A servo's shaft must join a gearhead's pinion, true and without play, and come apart often. Heights z run toward the motor.
- Motor: 22 h6 shaft, reaching down to z 150.
- Pinion: 20.02 mm pilot at z 127.1 to 132.6, then a 19 mm shaft to z 142.5 with six round flutes, 5.6 mm wide and 6.2 mm from the axis at their floors; M6 thread in its end.
- Bearing: its inner ring ends at z 127.6 and must be clamped.
- Lip seal, 32 mm, at z 129.6 to 136.6, changed from the motor side with this part in place.
- Clamp ring: 25 mm bore, z 175 to 193, with an M3 keeper screw from one side at mid-height.
- 22.7 N m in a stop; 2,700 rpm.
- 1,000 a year.

One turned piece does three jobs: it clamps the bearing, runs under the seal and grips the motor. It is 42CrMo4, tough enough for a springy collet and fit for induction hardening at the seal. Seal track, pilot and motor bore are ground true to one another, so the motor runs true to the pinion.

The pinion end has a 20 mm pilot bore 6 mm deep, pressed on, then a broached spline with 0.04 mm of play that only drives. A cone leads the spline in. The floor at z 143 takes the M6 screw and its washer, and the head stays below the motor's shaft.

The collet is 25 mm outside with a wall of about 1.5 mm. Three 2 mm slits run down to z 171, so it closes easily. It is slimmer than the 32 mm track, and the track's lead-in faces the motor, so a new seal slides over both. A 3.2 mm hole in one slit takes the keeper's tip.

The model, in build123d:

```python
"""Coupling hub."""

from math import cos, hypot, radians, sin
from build123d import *

LEAD, BREAK = 0.5, 0.3  # lead-in chamfer, broken edge
SLIP = 0.04
INPUT_BEARING = (25, 52, 20.6)  # 3205 C2: two rows back to back, which hold the input shaft against tilting
INPUT_SEAL = (32, 52, 7)  # DIN 3760 form AS, with a short lip that bears the warm unit's pressure at the motor's speed
HUB_LEAD = (29.2, 3)
BEARING_Z = 107  # where the input bearing begins
BORE_CLIP_Z = BEARING_Z + INPUT_BEARING[2]
HUB_Z0, HUB_FLOOR_Z, HUB_D = BORE_CLIP_Z, 143, INPUT_SEAL[0]  # its screw clamps the bearing's inner ring
HUB_PILOT_D, HUB_PILOT_Z = 20, HUB_Z0 + 6  # pressed on the pinion's shaft, once the spline has entered
FLUTED_D, FLUTES, FLUTE_W, FLUTE_R, FLUTE_PLAY = 19, 6, 5.6, 9, 0.04  # spline with round roots
MOTOR_SHAFT_D, COLLET_D, COLLET_SLITS, COLLET_SLIT_W = 22, 25, 3, 2
COLLET_Z0, COLLET_Z1, COLLET_SLIT_Z = 168, 193, 171
CLAMP_W = 18
CLAMP_Z = COLLET_Z1 - CLAMP_W / 2
KEEPER_ANGLE = 210
KEEPER_HOLE_D = 3.2


def polar(r, angle, x=0):
    return (x + r * cos(radians(angle)), r * sin(radians(angle)))


def evenly(count, start=0):
    return [start + 360 * k / count for k in range(count)]


def chamfered(corners):
    """The corners of a section as plain points, each chamfer as two."""
    points = []
    for k, (r, z, *size) in enumerate(corners):
        if not size:
            points.append((r, z))
            continue
        for r1, z1, *_ in (corners[k - 1], corners[(k + 1) % len(corners)]):
            share = size[0] / hypot(r1 - r, z1 - z)
            points.append((r + (r1 - r) * share, z + (z1 - z) * share))
    return points


def half_section(corners, rounds=()):
    """The section to revolve about z; rounds are (r, z, radius)."""
    with BuildSketch(Plane.XZ) as section:
        with BuildLine():
            Polyline(*chamfered(corners), close=True)
        make_face()
        for r, z, radius in rounds:
            fillet(section.vertices().sort_by_distance((r, z, 0))[0], radius)
    return section.sketch


def facing_up(z):
    return Plane.XY.offset(z)


def radial(angle, z, r):
    """A place at that angle and radius whose z points outward."""
    return Location((*polar(r, angle), z), (0, 0, angle)) * Rot(0, 90, 0)


def fluted_outline(play=0):
    """The input spline: six round-bottomed flutes; with play, the hub's bore."""
    with BuildSketch() as outline:
        Circle(FLUTED_D / 2 + play)
        with PolarLocations(FLUTE_R + FLUTE_W / 2, FLUTES):
            SlotCenterToCenter(FLUTE_W, FLUTE_W - 2 * play, mode=Mode.SUBTRACT)
    return outline.sketch


HUB_LEAD_Z = COLLET_Z0 - 3  # the seal goes on over the collet, so its lead-in faces the motor
HUB_OUTSIDE = [
    (HUB_D / 2, HUB_Z0, LEAD), (HUB_D / 2, HUB_LEAD_Z - HUB_LEAD[1]), (HUB_LEAD[0] / 2, HUB_LEAD_Z), ((COLLET_D - SLIP) / 2, COLLET_Z0), ((COLLET_D - SLIP) / 2, COLLET_Z1, BREAK)]
HUB_INSIDE = [(MOTOR_SHAFT_D / 2, HUB_FLOOR_Z), (MOTOR_SHAFT_D / 2, COLLET_Z1, BREAK)]  # takes the servo's shaft, 22 h6, up to 58 long
HUB_MOUTH = [(HUB_PILOT_D / 2, HUB_Z0, LEAD), (HUB_PILOT_D / 2, HUB_PILOT_Z), (FLUTE_R - FLUTE_W / 2, HUB_PILOT_Z + 1)]  # pilot, and a cone that leads the spline in
SLIT_ANGLES = evenly(COLLET_SLITS, 90)

with BuildPart() as hub:
    revolve(half_section([(0, HUB_MOUTH[-1][1]), *HUB_MOUTH[::-1], *HUB_OUTSIDE, *HUB_INSIDE[::-1], (0, HUB_FLOOR_Z)]), Axis.Z)
    with BuildSketch(facing_up(HUB_Z0)):
        with Locations(Rot(0, 0, SLIT_ANGLES[0])):
            add(fluted_outline(FLUTE_PLAY))
    extrude(amount=HUB_FLOOR_Z - HUB_Z0, mode=Mode.SUBTRACT)
    with BuildSketch(*[radial(angle, COLLET_Z1, COLLET_D / 2) for angle in SLIT_ANGLES]):
        SlotOverall(2 * (COLLET_Z1 - COLLET_SLIT_Z), COLLET_SLIT_W)
    extrude(amount=-COLLET_D / 4, mode=Mode.SUBTRACT)
    with Locations(radial(KEEPER_ANGLE, CLAMP_Z, COLLET_D / 2)):
        Hole(KEEPER_HOLE_D / 2, 3)

result = hub.part
```
